Please draw a thin wheel for an early stage of a servo's gear train. A steel pinion drives it: 9 teeth, module 0.3, 20°, shift +0.5, at 5.25 mm centres, with a reduction of 2.89:1. The torque on the wheel at stall is 0.017 N m.

The wheel is fixed on a second steel pinion of 8 teeth, module 0.3, shift +0.45. Over 0.6 mm at its lower end those teeth are turned down to 2.7 across to receive it.

Height is short: 1.1 mm between the gear below and the gear above, both of which turn. A 3.7 mm shaft stands 6.15 mm from the wheel's axis. Everything is greased and stays dry. 200,000 are needed each year.

The load is light, so the choice goes to what cuts fastest: brass, turned, broached and hobbed. 0.017 N m at a 3.9 mm radius is 4.4 N. Even with a low form factor of 0.2 the root sees 4.4 / (0.6 x 0.3 x 0.2), about 120 MPa, and this brass yields near 310.

That allows a thickness of 0.6, which matches the seat and leaves 0.25 to each neighbour.

26 teeth give the ratio. With 9 and 26 teeth the plain centre distance is exactly 5.25, so the shifts must cancel. The pinion needs its +0.5 against undercut, and the wheel takes −0.5. This also brings its tips in to 8.1 across, 0.25 clear of the shaft beside it.

The bore copies the cut-down pinion teeth. It is 0.02 tight on each flank and free at root and tip, so the press grips where the torque passes.

The part in CadQuery (millimetres):

```python
"""Second wheel."""

import math
import cadquery as cq

module, pressure_angle = 0.3, 20  # the first meshes would take 0.2 to 0.25
backlash = 0.02


class Gear:
    def __init__(self, teeth, shift, addendum, thin=backlash):
        self.teeth, self.shift, self.addendum, self.thin = teeth, shift, addendum, thin


second_wheel = Gear(26, -0.5, 1)
second_pinion = Gear(8, 0.45, 0.85)


def tip_d(gear):
    return module * (gear.teeth + 2 * gear.addendum + 2 * gear.shift)


def root_d(gear):
    return module * (gear.teeth - 2.5 + 2 * gear.shift)


def stub_d(pinion):
    """Where a wheel sits on a pinion, the teeth are turned down to 0.6 of their height and serve as a spline."""
    return round(root_d(pinion) + 0.6 * (tip_d(pinion) - root_d(pinion)), 1)


second_wheel_t = 0.6
spline_fit = 0.02


def tooth_points(gear, top=None):
    """Radius and half angle along an involute flank: at the root, where the involute starts, half way up and at the tip."""
    alpha, pitch_r = math.radians(pressure_angle), module * gear.teeth / 2
    base_r, root_r, tip_r = pitch_r * math.cos(alpha), root_d(gear) / 2, (top or tip_d(gear)) / 2
    thick = module * (math.pi / 2 + 2 * gear.shift * math.tan(alpha)) - gear.thin

    def half_angle(r):
        at = math.acos(base_r / max(r, base_r))
        return math.degrees(thick / (2 * pitch_r) + math.tan(alpha) - alpha - math.tan(at) + at)

    start_r = max(base_r, root_r) if base_r > root_r + 0.02 else root_r
    return [(r, half_angle(r)) for r in (root_r, start_r, (start_r + tip_r) / 2, tip_r)]


def polar(r, angle):
    return (r * math.cos(math.radians(angle)), r * math.sin(math.radians(angle)))


def gear_outline(gear):
    """Involute teeth, the first one on +x."""
    points = tooth_points(gear)
    root, tip = points[0], points[-1]
    pitch = 360 / gear.teeth
    outline = cq.Workplane("XY").moveTo(*polar(root[0], -root[1]))
    for k in range(gear.teeth):
        up, down = [[polar(r, k * pitch + side * half) for r, half in points] for side in (-1, 1)]
        outline = (
            outline.lineTo(*up[1])
            .threePointArc(up[2], up[3])
            .threePointArc(polar(tip[0], k * pitch), down[3])
            .threePointArc(down[2], down[1])
            .lineTo(*down[0])
            .threePointArc(polar(root[0], (k + 0.5) * pitch), polar(root[0], (k + 1) * pitch - root[1]))
        )
    return outline.close()


def toothed_bore(pinion):
    """Corners of the bore that is pressed on a pinion's stub teeth: tight on the flanks, clear at root and tip."""
    spline = Gear(pinion.teeth, pinion.shift, pinion.addendum, pinion.thin + 2 * spline_fit)
    root, start, middle, tip = tooth_points(spline, top=stub_d(pinion))
    flank = [(root[0] + 0.04, root[1]), middle, (tip[0] + 0.02, tip[1])]
    return [polar(r, 360 * k / pinion.teeth + side * half) for k in range(pinion.teeth) for side in (-1, 1) for r, half in flank[::-side]]


wheel = gear_outline(second_wheel).extrude(second_wheel_t)
bore = cq.Workplane("XY").polyline(toothed_bore(second_pinion)).close().extrude(second_wheel_t)

result = wheel.cut(bore)
```
